Two flat proximity switches tell the robot on which side its arm is down. Each needs a holder on the slide, at its two lower corners, left and right alike. Take the hub's axis as datum and look at the slide's front.

The cam has a radius of 92 and runs 3 to 9 mm in front of the slide. The switch is 12 wide, 28 long and 7 thick, senses at 4 mm, and has one 3.2 hole 17 mm behind its face. It should point at the axis from 27° below the horizontal. The slide offers M4 threads at 98 across, 36 down, and at 106 across, 76 down. Forces are nil beyond shaking and a cable's tug. That makes 400 holders a year, ideally of one kind.

One flat piece does for both corners if it has no front or back, so every hole goes straight through and the tab is simply turned over. It is laser-cut from DC01 and painted.

Three millimetres of thickness lifts the switch to 3 in front of the slide, level with the cam. The same 3 mm holds six turns of the M3 thread that fixes the switch, without a nut. That thread lies 111 from the axis, which puts the switch's face at 94, 2 mm off the cam and half its range.

The outline is 36 x 55. Its inner edge stays 92 to the side of the axis, so its nearest corner is over 96 from it and clears the cam by more than 4; only the switch's nose reaches further in. The two M4 holes are 4.5, and the corners have a radius of 2.

CAD program (CadQuery, mm):

```python
"""Switch tab. Carries a flat switch at a lower corner of the slide; turned over it is the other corner's."""

import math
import cadquery as cq


def polar(radius, angle):
    return (radius * math.cos(math.radians(angle)), radius * math.sin(math.radians(angle)))


CLEARANCE = {3: 3.4, 4: 4.5, 5: 5.5, 6: 6.6, 8: 9, 10: 11, 12: 13.5}
CAM_R = 92
TAB_T, TAB_Y, TAB_Z, TAB_SCREWS = 3, (92, 128), (-84, -29), [(98, -36), (106, -76)]
FLAT_ANGLE = -27
FLAT_R = CAM_R + 2
FLAT_HOLE = 17

FLAT_SCREW = polar(FLAT_R + FLAT_HOLE, FLAT_ANGLE)

tab = (
    cq.Workplane("YZ")
    .moveTo(sum(TAB_Y) / 2, sum(TAB_Z) / 2)
    .rect(TAB_Y[1] - TAB_Y[0], TAB_Z[1] - TAB_Z[0])
    .extrude(TAB_T)
    .edges("|X")
    .fillet(2)
    .faces(">X")
    .workplane(origin=(0, 0, 0))
    .pushPoints(TAB_SCREWS)
    .hole(CLEARANCE[4])
    .pushPoints([FLAT_SCREW])
    .hole(3)
)

result = tab
```
